Please design the holder for a small air cylinder that rides on a carriage and pushes workpieces off its front.

Measure from the deck's top (z), its middle (x) and the cylinder's mounting face.

- The cylinder is held by its nose: M12 x 1.25, 12 long, axis at z 8, with a nut 5 thick and 17 across flats, which dips into a window in the deck, 13 wide and from 5.5 to 12 in front of the mounting face. It thrusts with 47 N.
- Two guide bars, 10 high, leave 35 between them.
- Two 3 mm dowel pins stand 2.6 out of the deck at x ±8, and M3 screws come up from below at x ±12.5, reaching 5.2 above the deck. All four lie 3 in front of the mounting face.
- The pusher's front, 82 ahead at full stroke, has 0.8 of room each side, so the cylinder must point straight.

A student may lean on the cylinder's rear end, 96 behind the mounting face, with 100 N. Yearly need: 150.

The nose leaves little choice of thickness: 12 mm of thread less a 5 mm nut. A 6 mm plate of 6061-T6 leaves 1 mm spare and centres the pins and screws in its edge. It is milled to outline, then drilled, reamed and slotted from below, held in a jig on the mill.

The foot is 32.6 wide, to drop between the bars. Above them, from 11.5 mm up, the plate widens to 60. It is 16 high, with the 12.2 mm nose hole in the middle of that height.

The pins do the aiming. The hole at x -8 is reamed to 3.03, the one at x 8 is a milled slot, 3.03 wide and 3.3 long in x, and both are placed within 0.05. With slack and both pieces' position errors at their worst, the skew is 0.13 / 16 x 79 = 0.6 mm at the pusher's front, inside its 0.8.

The slot is there so that the mount always goes onto its pins: at the same worst, the two pieces' pitches differ by 0.1, and two round holes of 3.03 would take up only 0.03. Slot and hole together take up 0.15 + 0.015 = 0.165. Being no wider than the hole, the slot adds nothing to the skew.

Leaning on the cylinder gives 100 x 99 = 9,900 N mm. Across the nose hole that is at most 9,900 / 122 = 81 MPa. The screws, only 3 mm from the tipping edge, each pull about 1.6 kN, so all 5.2 mm of their reach has to bite; the threads are 7 deep.

The model, in OpenSCAD:

```openscad
// Cylinder mount. Here y is up from the deck's top (the brief's z), so rear points up; z = 0 is the cylinder's mounting face, and +z points forward.

$fn = 96;
eps = 0.01;

SIDES = [-1, 1];
PITCH = 0.5; // M3
PIN_SLIP = 3.03;
PIN_DRILL = 2.8;
DECK_W = 63;
BAR_W = 14;
BAR_H = 10;
NEST_W = DECK_W - 2 * BAR_W;
MOUNT_T = 6;
MOUNT_H = 16;
MOUNT_W = 60;
MOUNT_HOLE_X = 12.5;
MOUNT_TAP = 7;
MOUNT_PIN_X = 8;
MOUNT_PIN_DEPTH = 3.4;
MOUNT_PIN_SLOT = 3.3;
AXIS_H = MOUNT_H / 2;
NOSE_HOLE = 12.2;

// A blind hole along +z, with a narrower drill running on below it to a conical tip.
module blind_hole(d, depth, core, drilled) {
    rotate_extrude()
        polygon([
            [0, -eps], [d / 2, -eps], [d / 2, depth], [core / 2, depth],
            [core / 2, drilled], [0, drilled + 0.3 * core]
        ]);
}

// A blind thread at its major diameter, with the tap drill running on below it.
module blind_tap(d, depth) {
    blind_hole(d, depth, d - PITCH, depth + 2 * PITCH);
}

// A blind hole for a dowel pin, with the pilot drill running on below it.
module blind_ream(d, depth) {
    blind_hole(d, depth, PIN_DRILL, depth + 0.5);
}

// A slot along x, centred on its overall length.
module slot(length, width) {
    hull()
        for (side = SIDES)
            translate([side * (length - width) / 2, 0])
                circle(d = width);
}

// Places a cutter in the bottom edge, pointing up into the mount.
module from_below(x) {
    translate([x, 0, MOUNT_T / 2])
        rotate([-90, 0, 0])
            children();
}

module mount_outline() {
    difference() {
        // Rounds the two inner corners under the ears
        offset(r = -3.5) offset(delta = 3.5)
            union() {
                translate([-(NEST_W / 2 - 1.2), 0])
                    square([NEST_W - 2 * 1.2, MOUNT_H]);
                translate([-MOUNT_W / 2, BAR_H + 1.5])
                    square([MOUNT_W, MOUNT_H - BAR_H - 1.5]);
            }
        translate([0, AXIS_H])
            circle(d = NOSE_HOLE);
    }
}

difference() {
    linear_extrude(MOUNT_T)
        mount_outline();
    for (side = SIDES)
        from_below(side * MOUNT_HOLE_X)
            blind_tap(3, MOUNT_TAP);
    from_below(-MOUNT_PIN_X)
        blind_ream(PIN_SLIP, MOUNT_PIN_DEPTH);
    // The other pin has a slot along x, which takes up the difference between the two pieces' pitches
    from_below(MOUNT_PIN_X)
        translate([0, 0, -eps])
            linear_extrude(MOUNT_PIN_DEPTH + eps)
                slot(MOUNT_PIN_SLOT, PIN_SLIP);
}
```
